A palm pushes this knob some 20 times to pump up a garden sprayer, with up to 130 N; the upward pull stays under 30 N. Make it comfortable and cheap, for 500,000 sprayers a year, used outdoors.

The datum is the top of the cap's boss, on the pump's axis. The knob's foot lands there at the end of each stroke, on a ring 8.4 to 9.7 mm across, and so stops the pump.

The pump rod comes up through the boss. It is a cross-shaped rod 8 mm across, tapering to 7.4 mm at a shoulder 27 mm up. Two prongs continue from there, 5.9 mm across. Their barbs are 7 mm across, start 12.1 mm above the shoulder and end 15.6 mm above it.

A locking slide beside the axis reaches 11.4 mm above the datum, and fingers need 20 mm of free height over it.

Finger room sets the height: a 36 mm stalk puts the knob's rim 24.6 mm above the locking slide. The head is 35 mm across and gently domed for the palm.

It is one PP injection moulding, parted at the rim, with no undercut. The head is a 2 mm shell, open below, so that it cools evenly. The stalk widens upward from 9.8 to 11.3 mm, which is draft and also strength where it meets the shell.

Inside, a tapered socket takes the rod to its shoulder. The push crosses there on a 0.6 mm ledge over four rib ends: 130 N/9 mm² ≈ 14 MPa, less than half of PP's yield. Above it a 6 mm hole, 12 mm long, lets the prongs through, and their barbs spread in a recess open at the top. A pin of the mould can form that recess, and the barbs stay below the palm.

The foot's thin ring lands on the boss at about 7 MPa.

The model, in CadQuery:

```python
"""Knob."""

from math import radians, tan
import cadquery as cq

DRAFT = 0.6
SLOPE = tan(radians(DRAFT))
PLAY = 0.2
WALL = 2
ROD_D = 8
STALK_L, STALK_D, KNOB_D, KNOB_H = 36, (9.8, 11.3), (35, 28.5), 8
ROD_GRIP = 27  # from the foot of the stalk to the rod's shoulder
KNOB_SNAP = (6, 12, 0.5)  # hole, length, barb: two barbed prongs that pass through a hole of that diameter and length


def snap_socket(snap, foot, top):
    """r, z of the hole for a snap's prongs, from foot up, and of the recess for their barbs, which is open at the top."""
    hole, length, barb = snap
    r, recess = hole / 2, hole / 2 + barb + PLAY
    return [(r + SLOPE * length, foot), (r, foot + length), (recess, foot + length), (recess + 0.1, top)]


under, top = STALK_L + KNOB_H - WALL, STALK_L + KNOB_H
shoulder, socket = (KNOB_D[1] / 2, top - 0.6), snap_socket(KNOB_SNAP, ROD_GRIP, top)
points = [
    shoulder,
    (KNOB_D[0] / 2 - 0.02, STALK_L + 0.8),
    (KNOB_D[0] / 2, STALK_L),
    (KNOB_D[0] / 2 - WALL, STALK_L),
    (KNOB_D[1] / 2 - 1.4, under - 0.4),
    (STALK_D[1] / 2, under - 0.1),
    (STALK_D[0] / 2, 0),
    (ROD_D / 2 + 0.03, 0),
    (ROD_D / 2 + 0.03 - SLOPE * ROD_GRIP, ROD_GRIP),
    *socket,
]
sides = cq.Wire.makePolygon([cq.Vector(*p) for p in points])
crown = cq.Edge.makeTangentArc(cq.Vector(*socket[-1]), cq.Vector(1, 0), cq.Vector(*shoulder))

outline = (
    cq.Sketch()
    .face(cq.Wire.assembleEdges([*sides.Edges(), crown]))
    .vertices(cq.NearestToPointSelector((*shoulder, 0)))
    .fillet(1.2)
    .reset()
    .vertices(cq.selectors.BoxSelector((STALK_D[0] / 2, under - 0.5, -1), (KNOB_D[1] / 2, under + 0.5, 1)))
    .fillet(0.8)
    .reset()
    .vertices(cq.NearestToPointSelector((*socket[-1], 0)))
    .fillet(0.5)
    .reset()
)

result = cq.Workplane("XZ").placeSketch(outline).revolve(360, (0, 0, 0), (0, 1, 0))
```
